The spring side of a valve's air piston breathes about 5 cm³ at each stroke, up to 20 times a minute, through a 2 mm hole at the bottom of an Rp1/8 port. This insert keeps the port mostly covered while letting that air pass, and it comes out when a customer prefers to pipe the air away. The port's face is 13.3 mm across, with 9.3 mm of thread behind it in a thin plastic boss. Clean-room air may carry acid fumes, at 0 to 60 °C. Quantity: 10,000 a year.

Nothing has to seal here, so a short moulded PP plug is enough. PP stands the fumes and is soft enough to spare the thread of a thin boss.

The 2 mm hole through the middle matches the one behind the port, so the insert adds no narrower place. The thread is 5.5 mm long, well short of the port's 9.3 mm, so the plug never reaches the bottom and can't block the air.

A flange 10.8 mm across and 1 mm thick stops it on the boss's face and stays inside that face's edge. A hexagon socket for a 5 mm key, 4.5 mm deep, lets it be removed without a grip outside. The socket also cores the plug and leaves a 2 mm floor. The mould parts under the flange, two slides below it form the thread, and its core forms the socket.

The part in FreeCAD (millimetres):

```python
"""Vent insert."""

import math

import FreeCAD as App
import Part
from FreeCAD import Vector

CORE_DRAFT = 1
PLAY = 0.2  # added to the socket's width across flats
PORT_THREAD = 9.728
VENT_D, VENT_H, VENT_AF = 10.8, 1, 5
VENT_L, VENT_FLOOR, VENT_HOLE = 5.5, 2, 2


def hexagon(apothem, z):
    r = apothem / math.cos(math.radians(30))
    angles = [math.radians(60 * i) for i in range(7)]
    return Part.makePolygon([Vector(r * math.cos(a), r * math.sin(a), z) for a in angles])


vent = Part.makeCylinder(PORT_THREAD / 2, VENT_L, Vector(0, 0, -VENT_L))  # parallel thread G1/8, drawn plain
vent = vent.makeChamfer(0.6, [e for e in vent.Edges if abs(e.CenterOfMass.z + VENT_L) < 0.01])

head = Part.makeCone(VENT_D / 2, VENT_D / 2 - VENT_H * math.tan(math.radians(5)), VENT_H)
vent = vent.fuse(head).removeSplitter()

depth = VENT_H + VENT_L - VENT_FLOOR
apothem = (VENT_AF + PLAY) / 2
socket = Part.makeLoft(
    [
        hexagon(apothem, VENT_H),
        hexagon(apothem - depth * math.tan(math.radians(CORE_DRAFT)), VENT_H - depth),
    ],
    True,
    True,
)
vent = vent.cut(socket)
vent = vent.cut(Part.makeCylinder(VENT_HOLE / 2, VENT_L + VENT_H + 2, Vector(0, 0, -VENT_L - 1)))

result = vent
Part.show(result)
```
